The drone's spray tank is a closed polyethylene (HDPE) shell, 3 mm thick, with a round hole of 116 mm in its shoulder. We need the neck that goes into it, through which the operator fills the tank.

Datum: the neck's rim, which must stand 42 mm above the shoulder. A strainer basket, 100 mm across, hangs in the neck by a flange of 108 mm that lies on the rim. The cap has an internal thread of 120 mm with 3 mm pitch and reaches 19.4 mm down from the rim; its foam seal presses on the rim between 109 and 120 mm.

Gloved hands tighten the cap with about 3 N m, many times a day. The joint to the tank must be tight for good against crop chemicals. One for each aircraft, 400 a year.

A joint that stays tight for good is a weld, and polyethylene welds only to its own kind, so the neck is HDPE too. It is round, so it can be spun into the tank by friction. At 400 a year it is turned and threaded from tube, without a mould.

A spigot of 115.9 mm fits the hole and is 3 mm long, as deep as the tank's wall. Above it a collar, 122.8 mm across, lands on the shoulder and gives the weld its face.

The thread runs 22 mm down from the rim, a little more than the cap's reach. The bore is 109.9 mm, which leaves the spigot 3 mm thick like the wall it joins. Only at the rim does it narrow to 102 mm: that lip carries the strainer's flange and still lets its basket through.

The model, in build123d:

```python
"""Filler neck."""

from build123d import *

TANK_WALL = 3
NECK_D = 120
NECK_H = 42
NECK_MOUTH = 102
NECK_HOLE = 116
FILLER_NECK = (NECK_D, NECK_H, NECK_HOLE, NECK_MOUTH)
CAP_WALL = 3


def outline(points, plane=Plane.XY, corner=0):
    """A sketch through the points, with rounded corners if a radius is given."""
    with BuildSketch(plane) as sketch:
        Polygon(*points, align=None)
        if corner:
            fillet(sketch.vertices(), corner)
    return sketch.sketch


def lathe(points, mode=Mode.ADD):
    """Revolves (radius, z) points about z."""
    revolve(outline(points, Plane.XZ), Axis.Z, mode=mode)


def neck_profile(d, high, hole_d, mouth):
    """A threaded neck that is spin-welded into a hole in the tank: outside and inside as (z, radius), with z = 0 on its rim."""
    r, spigot, end = d / 2, hole_d / 2 - 0.05, -high - TANK_WALL
    outside = [(0, r - 1.8), (-1.8, r), (2 - high, r), (2 - high, r + 1.4), (-high, r + 1.4), (-high, spigot), (end + 0.5, spigot), (end, spigot - 0.5)]
    bore = max(mouth / 2, spigot - 3)
    return outside, [(end, bore), *([(-CAP_WALL, bore), (-CAP_WALL, mouth / 2)] if bore > mouth / 2 else []), (0, mouth / 2)]


sizes = FILLER_NECK

outside, inside = neck_profile(*sizes)
with BuildPart() as piece:
    lathe([(r, z) for z, r in outside + inside])

result = piece.part
```
